The load surface and side covers of a robot's lifting deck, 200 a year. x and y run from the robot's centre, z from the top of the deck frame.

- The frame has rails at y = ±355 with M5 threads at x = ±172, cross members at x = ±135, ±405 and ±775, and webs at x = ±643 and ±718.
- Fixed housings stand at x = 793 and -835. Their lids lie at z = 4 and should be flush with the deck. The body's sides are at y = ±450.
- Four white acrylic inserts, 40 mm square, come from below at (±673, ±236).
- A safety edge hangs along each side from a level face at z = -78. Its M4 studs stand at y = ±429, every 360 mm from x = -741 to 699; its 8 mm plugs at x = -795 and 753.

Racks put 14.7 kN on two beams at x = ±680, or a pallet of that weight stands in the middle.

One sheet makes top and sides, so no seam lies under the load. It is 4 mm S355, which brings the top flush with the lids. The frame carries the weight; the skin only spans between its members.

The blank is laser-cut and takes four bends with 4 mm inside radius. The top is 1,622 x 900 mm, 3 mm short of each housing. The sides drop 82 mm and return inward by 30 mm, to y = ±420. That return is the level face for the safety edges and stiffens the long lower rims.

The studs' holes are slots with 4 mm of lengthwise play, as are the plugs' holes, because five studs over 1,440 mm will not all meet round holes.

Square openings of 40.4 mm leave 0.2 mm round each insert. Four countersunk M5 screws hold the skin, so it comes off quickly. It weighs about 56 kg, which takes two people or a hoist.

CAD program (CadQuery, mm):

```python
"""Deck skin, with the deck down. z runs from the floor here: the top of the deck frame lies at z = 286."""

import cadquery as cq

WIDTH = 900
HEIGHT = 290
DECK_X0, DECK_X1, DECK_T = -832, 790, 4
DECK_L, DECK_MIDDLE = DECK_X1 - DECK_X0, (DECK_X0 + DECK_X1) / 2
DECK_FOLD_Z = 208
DECK_RETURN_Y = 420
EDGE_Y = 429
EDGE_STUD_PITCH = 360
EDGE_PLUG = (8, 7)
EDGE_SLOT = 4  # lengthwise play for its studs and plugs
EDGE_LEAD_X = 795
INSERT_PITCH, INSERT_SIDE, INSERT_R = (1346, 472), 40, 3
DECK_SCREW_PITCH = (344, 710)
CLEAR = {3: 3.4, 4: 4.5, 5: 5.5, 6: 6.6, 8: 9, 10: 11, 12: 13.5}
SUNK_HEAD = 2.24


def block(width, z0, z1):
    """A block as long as the deck, between two heights."""
    return cq.Workplane("XY", origin=(DECK_MIDDLE, 0, z0)).box(DECK_L, width, z1 - z0, centered=(True, True, False))


# The folded sheet, with inside radius DECK_T
inside = block(WIDTH - 2 * DECK_T, DECK_FOLD_Z + DECK_T, HEIGHT - DECK_T).edges("|X").fillet(DECK_T)
skin = (
    block(WIDTH, DECK_FOLD_Z, HEIGHT)
    .edges("|X")
    .fillet(2 * DECK_T)
    .cut(inside)
    .cut(block(2 * DECK_RETURN_Y, DECK_FOLD_Z, DECK_FOLD_Z + 2 * DECK_T))
)

# Openings for the inserts, and countersunk screw holes
opening = cq.Sketch().rect(INSERT_SIDE + 0.4, INSERT_SIDE + 0.4).vertices().fillet(INSERT_R + 0.2)
skin = (
    skin.copyWorkplane(cq.Workplane("XY", origin=(0, 0, HEIGHT)))
    .rarray(*INSERT_PITCH, 2, 2)
    .placeSketch(opening)
    .cutBlind(-DECK_T)
    .copyWorkplane(cq.Workplane("XY", origin=(0, 0, HEIGHT)))
    .rarray(*DECK_SCREW_PITCH, 2, 2)
    .cskHole(CLEAR[5], SUNK_HEAD * 5, 90, depth=DECK_T)
)

# Slots in the returns for the edge studs and plugs
for pitch, count, w in (
    (EDGE_STUD_PITCH, 5, CLEAR[4]),
    (2 * (EDGE_LEAD_X + DECK_MIDDLE), 2, EDGE_PLUG[0] + 1),
):
    slots = (
        cq.Workplane("XY", origin=(DECK_MIDDLE, 0, DECK_FOLD_Z))
        .rarray(pitch, 2 * EDGE_Y, count, 2)
        .slot2D(EDGE_SLOT + w, w)
        .extrude(DECK_T)
    )
    skin = skin.cut(slots)

result = skin
```
